- Turns one jaw of a sack gripper through 55°, some 300 times an hour. Datum: middle of the shaft.
- Two bought pillow block bearings, 25 mm bore, at ±160.
- Two arms carry the jaw's tines, at ±212.
- A lever at -101 takes the air cylinder's 1,870 N. A crank at -24.5 or +24.5, according to the jaw, couples it to the other jaw.
- All four hubs sit on keyless locking bushes, 25 bore, good for 250 N·m. The outer collars end at ±234.
- Greatest torque from the cylinder: 162 N·m, in mid-swing, where it pushes square on the lever's 86.5 mm.
- The hubs' angles are set at assembly, with the jaw against its buffers.
- Dusty air. A gripper has two such shafts, which makes 240 a year.

Since the bushes grip a plain surface, the shaft needs no keyway, shoulder or flat. Every hub can be turned to its right angle and then locked, and no notch weakens the steel.

That makes it a length of bright C45 bar, faced, chamfered and ground to 24.98 mm, so that bearings and bushes slide on along its whole length. At 470 mm it ends 1 mm beyond the outer collars, and both bushes grip over their full width.

The lever sits 59 mm from one bearing and 261 from the other, so 1,870 N bends the shaft with 1,870 x 59 x 261 / 320 = 90 N·m, or 59 MPa. The full 162 N·m adds 53 MPa of shear. Together they come to about 109 MPa, low for C45 even at this number of strokes. Chamfers of 0.5 mm at both ends lead the bearings on.

The model, in FreeCAD:

```python
"""Jaw shaft."""

import FreeCAD as App
import Part
from FreeCAD import Vector

EDGE = 0.5  # lead-in on turned pieces
SHAFT_D = 25
SHAFT_L = 470

radius = SHAFT_D / 2 - 0.01

# A half section (r, z), with a lead-in chamfer on each outside corner.
JAW_SHAFT = [
    (0, -SHAFT_L / 2),
    (radius - EDGE, -SHAFT_L / 2),
    (radius, -SHAFT_L / 2 + EDGE),
    (radius, SHAFT_L / 2 - EDGE),
    (radius - EDGE, SHAFT_L / 2),
    (0, SHAFT_L / 2),
]
points = [Vector(r, 0, z) for r, z in JAW_SHAFT]

half_section = Part.Face(Part.makePolygon(points + points[:1]))
result = half_section.revolve(Vector(0, 0, 0), Vector(0, 0, 1), 360)

Part.show(result)
```
